The quadcopter lands on its battery, so the pack needs a shoe. Datum: the pack's front end at y = 0, its underside at z = 0, +y to the rear.

The pack is lithium polymer, soft-sided, 34.4 mm wide, 32 mm high and usually 75 mm long, but other lengths must fit. Its front end meets stones and gates. Wires leave that end from z = 18.7 upward.

Two straps, each 15 mm wide and 1.2 mm thick, run underneath, centred at y = 34.5 and 50.5. They hold pack and shoe together, and must not be what wears on the ground. The shoe mustn't creep out from under them on a hard landing.

It comes off at every battery change. 400 a year; keep the mass down.

Landing on grit and stones asks for a tough, soft skid, so this is a TPU moulding that parts at its underside.

The floor is 2.8 mm thick and as wide as the pack. At the front a 3 mm wall rises to z = 18.2, just under the lowest wire. The rear is open, so a longer or shorter pack still fits. The floor runs 77 mm back from the pack's front.

Two ribs cross the underside, one ahead of the straps and one behind, each 0.2 mm from the strap's edge. They stop the guard from sliding out either way. They are 2.4 mm high, twice the straps' thickness, so the straps clear flat ground by 1.2 mm and the ribs take the wear; with ribs of 1.2 mm the straps would touch the ground and wear too. A taller stone between the ribs can still scuff the webbing.

The floor is whole. Three openings would take out about 3.3 g, the largest of them above the straps. But the other two, 22 x 11 mm each, would lie bare: a stone that stands up more than 5.2 mm would reach the soft pack through them, and a pierced cell can catch fire. Under the largest there would be only webbing.

The part in FreeCAD (millimetres):

```python
"""Battery guard: a skid under the pack, with a wall in front of it. Here the pack's front end is at y = -46, and z = 0 is the floor's underside, 2.8 below the pack."""

from math import radians, sin, tan

import FreeCAD as App
import Part
from FreeCAD import Vector

PACK_W = 34.4
PACK_FRONT = -46
STRAP_W = 15
STRAP_T = 1.2
STRAP_YS = (4.5, -11.5)
GUARD_FLOOR, GUARD_WALL, GUARD_H, GUARD_L, GUARD_RIB = 2.8, 3, 21, 77, 3  # open at the rear, for packs of any length
DRAFT, PLAY = 0.6, 0.2
SLOPE = tan(radians(DRAFT))


def outline(points):
    """A wire of straight edges, each corner (x, y, z, radius) rounded."""
    spots, ends = [Vector(x, y, z) for x, y, z, _ in points], []
    for k, (p, (_, _, _, r)) in enumerate(zip(spots, points)):
        a, b = (spots[k - 1] - p).normalize(), (spots[(k + 1) % len(spots)] - p).normalize()
        half = a.getAngle(b) / 2
        ends.append((p + a * (r / tan(half)), p + (a + b).normalize() * (r / sin(half) - r), p + b * (r / tan(half))) if r else (p, p, p))
    edges = []
    for k, (a, m, b) in enumerate(ends):
        if points[k][3]:
            edges.append(Part.Arc(a, m, b).toShape())
        edges.append(Part.LineSegment(b, ends[(k + 1) % len(ends)][0]).toShape())
    return Part.Wire(edges)


def tapered(x, y_min, y_max, r, height, inset):
    """A block on z = 0, x to each side, its sides drawn in by inset at the far end."""
    wires = []
    for z, d in ((0, 0), (height, inset)):
        corner = r - d if r else 0
        wires.append(outline([(-x + d, y_min + d, z, corner), (x - d, y_min + d, z, corner),
                              (x - d, y_max - d, z, corner), (-x + d, y_max - d, z, corner)]))
    return Part.makeLoft(wires, True, True)


front, rear = PACK_FRONT - PLAY, PACK_FRONT + GUARD_L
guard = tapered(PACK_W / 2, front - GUARD_WALL, rear, 0, GUARD_H + 1, SLOPE * (GUARD_H + 1))

profile = outline([(-PACK_W, y, z, r) for y, z, r in (
    (front - GUARD_WALL - 0.1, -1, 0), (rear + 1, -1, 0), (rear + 1, GUARD_FLOOR, 0), (front + SLOPE * GUARD_H, GUARD_FLOOR, 1.5),
    (front, GUARD_H, 0.6), (front - GUARD_WALL - 0.1, GUARD_H, 1.2))])
guard = guard.common(Part.Face(profile).extrude(Vector(2 * PACK_W, 0, 0)))

# a rib on each side of the straps keeps the guard from sliding out, and the straps off the ground
ribs = []
for y, way in zip(STRAP_YS, (1, -1)):
    middle = y + way * (STRAP_W / 2 + PLAY + GUARD_RIB / 2)
    ribs.append(tapered(PACK_W / 2 - 1, middle - GUARD_RIB / 2, middle + GUARD_RIB / 2, 1, -2 * STRAP_T, 2 * STRAP_T * tan(radians(10))))

result = guard.fuse(ribs).removeSplitter()
Part.show(result)
```
